- Carries a servo motor's torque to the input wheel of a robot's main turning axis.
- Datum: the end of the motor's shaft, 40 mm in diameter, with a plain bore of 22 mm, 40 mm deep.
- The mating wheel has 105 teeth of module 3 and a 20 mm face, which lies 14 to 34 mm beyond the datum. The shafts are 186 mm apart.
- Total play in the mesh should be 0.12 mm; the wheel's teeth provide 0.02 of it.
- The motor is fitted and removed with this part in place, through an 80 mm hole.
- Peak torque 61 N m, in both directions; up to 3,280 rpm.
- Runs in oil.
- One per robot, 1,000 a year.

The centre distance settles the tooth count: 2 × 186 / 3 − 105 = 19. The tip diameter is then 63 mm, which passes the 80 mm hole.

The teeth are 30 mm long, from 6 to 36 mm beyond the shaft. They cover the wheel's face with 2 mm over at the far side and 8 mm at the near side, so small axial errors cost no contact. They are cut 0.1 mm thin, which completes the play.

A 34 mm collar seats on the shaft's end. Behind it, a 22.03 mm shank, 38 mm long, is pressed into the bore. With 0.03 mm of interference it grips about 340 N m, so 61 N m needs no key.

At nearly 10 m/s on the pitch circle, the teeth must be hard and accurate. The part is turned and hobbed in one piece from 16MnCr5, case-hardened and ground.

CAD program (FreeCAD, mm):

```python
"""Axis 1 pinion. z = 0 is the free end of the teeth; the end of the motor's shaft, the brief's datum, is at z = 36, and the motor lies toward +z."""

import FreeCAD as App
import Part
from FreeCAD import Vector
from math import acos, cos, degrees, pi, radians, sin, tan


def polar(r, angle):
    return Vector(r * cos(radians(angle)), r * sin(radians(angle)), 0)


def turned(d, length, z, edge=0.8):
    """A cylinder standing at z, with its upper rim chamfered."""
    step = Part.makeCylinder(d / 2, length, Vector(0, 0, z))
    rim = [e for e in step.Edges if abs(e.CenterOfMass.z - z - length) < 1e-6]
    return step.makeChamfer(edge, rim)


PRESSURE_ANGLE = radians(20)


def flank(module, count, thin, heights=(0, 0.06, 0.2, 0.42, 0.7, 1)):
    """An involute flank from root to tip, as (radius, half the tooth's angle there)."""
    pitch = module * count / 2
    base, root, tip = pitch * cos(PRESSURE_ANGLE), pitch - 1.25 * module, pitch + module
    involute = lambda r: tan(acos(min(base / r, 1))) - acos(min(base / r, 1))
    half = (module * pi / 2 - thin) / (2 * pitch) + involute(pitch)
    # the root lies inside the base circle, so the flank starts with a radial line
    return [(r, degrees(half - involute(r))) for r in [root] + [base + (tip - base) * f for f in heights]]


def spline(points):
    curve = Part.BSplineCurve()
    curve.interpolate(points)
    return curve.toShape()


def toothed(module, count, length, thin):
    """A spur gear; a tooth stands on +X."""
    rise, step, edges = flank(module, count, thin), 360 / count, []
    for k in range(count):
        up, down = ([polar(r, k * step + way * a) for r, a in rise] for way in (-1, 1))
        edges += [
            Part.makeLine(up[0], up[1]),
            spline(up[1:]),
            Part.makeLine(up[-1], down[-1]),
            spline(down[:0:-1]),
            Part.makeLine(down[1], down[0]),
            Part.makeLine(down[0], polar(rise[0][0], (k + 1) * step - rise[0][1])),
        ]
    return Part.Face(Part.Wire(edges)).extrude(Vector(0, 0, length))


SHANK_LONG = 38

gear = toothed(3, 19, 30, thin=0.1)  # thin: this gear's share of the backlash
collar = turned(34, 6, 30)
shank = turned(22.03, SHANK_LONG, 36)

result = gear.multiFuse([collar, shank]).removeSplitter()
Part.show(result)
```
